One jaw of a turbocharger gripper bears on a cast round of 62 mm diameter, which must not be scratched and must not slip in oily air. The datum is the centre of the pad's mounting face. The round's axis runs parallel to the pad's long side, and its near surface lies 38 mm in front of the datum when gripped. The pad is built on a tapped metal plate, 77 x 117 x 6 mm, with fifteen 10 mm holes on a grid of 20 by 22 mm. Six M5 screws, at 33.5 mm to each side and at 0 and ±41 mm along, come through it to a depth of up to 10 mm. The jaw's seat is 80 x 120 mm and the force up to 900 N. Ten a year.

A soft face that matches the round spreads 900 N over the whole groove, some 0.14 MPa, and does not mark the casting. I cure urethane rubber of 85 Shore A straight onto the primed plate in a milled mould, so no separate gluing is needed.

The groove has the work's own 31 mm radius and is 16 mm deep, with its floor 38 mm from the mounting face. The lips stand at 54 mm, are about 6 mm wide on top, and centre the part as the jaw closes. Above a base of 80 x 120 x 16 mm the pad narrows to 66 mm.

A solid block this thick would cure unevenly. Pins through the plate's holes therefore core it from behind and stop 12 mm under the groove. They also locate the plate in the mould. Six 5 mm holes, 12 mm deep, leave room for the screws' tips.

The part in build123d (millimetres):

```python
"""Groove pad."""

from math import cos, radians, sin
from build123d import *

PLATE_R = 2
CARRIER_W = 80
PAD_SCREWS = [(x, y) for x in (33.5, -33.5) for y in (-41, 0, 41)]
PAD_L, PAD_R = 120, 3
PAD_PLATE_W = 77
PAD_PLATE_L = 117
PAD_PLATE_T = 6
PAD_HOLE = 12
GROOVE_PAD = dict(height=54, radius=31, depth=16, slope=0, width=66)
PAD_BASE = 16
PAD_CORES, PAD_CORE_D, PAD_SKIN = [(20 * i, 22 * k) for i in (-1, 0, 1) for k in range(-2, 3)], 10, 12  # the mould's pins locate the plate and keep the walls under 25
DOWN = (Align.CENTER, Align.CENTER, Align.MAX)
UP = (Align.CENTER, Align.CENTER, Align.MIN)


def under(z):
    return Plane((0, 0, z), x_dir=(1, 0, 0), z_dir=(0, 0, -1))


def drilled(plane, points, d, depth):
    with Locations(plane), Locations(*points):
        Cylinder(d / 2, depth, align=DOWN, mode=Mode.SUBTRACT)


def boss(plane, points, d, height):
    with Locations(plane), Locations(*points):
        Cylinder(d / 2, height, align=UP)


def rounded(w, h, r, plane=Plane.XY):
    with BuildSketch(plane, mode=Mode.PRIVATE) as sketch:
        RectangleRounded(w, h, r)
    return sketch.sketch


def hollow_axis(pad, across):
    """The axis of a pad's hollow, as the z of a plane."""
    slope = radians(pad["slope"])
    way = (cos(slope), 0, -sin(slope)) if across else (0, 1, 0)
    return Plane((0, 0, pad["height"] - pad["depth"] + pad["radius"] / cos(slope)), z_dir=way)


pad = GROOVE_PAD
across = False

with BuildPart(mode=Mode.PRIVATE) as cores:
    boss(Plane.XY, PAD_CORES, PAD_CORE_D, pad["height"] - PAD_SKIN)
    with Locations(hollow_axis(pad, across)):
        Cylinder(pad["radius"] + PAD_SKIN, 2 * PAD_L, mode=Mode.SUBTRACT)
with BuildPart() as piece:
    extrude(rounded(CARRIER_W, PAD_L, PAD_R), PAD_BASE)
    extrude(rounded(pad["width"], PAD_L, PAD_R), pad["height"])
    with Locations(hollow_axis(pad, across)):
        Cylinder(pad["radius"], 2 * PAD_L, mode=Mode.SUBTRACT)
    extrude(rounded(PAD_PLATE_W, PAD_PLATE_L, PLATE_R), PAD_PLATE_T, mode=Mode.SUBTRACT)
    drilled(under(0), PAD_SCREWS, 5, PAD_HOLE)  # room for the screws' tips
    add(cores.part, mode=Mode.SUBTRACT)

result = piece.part
```
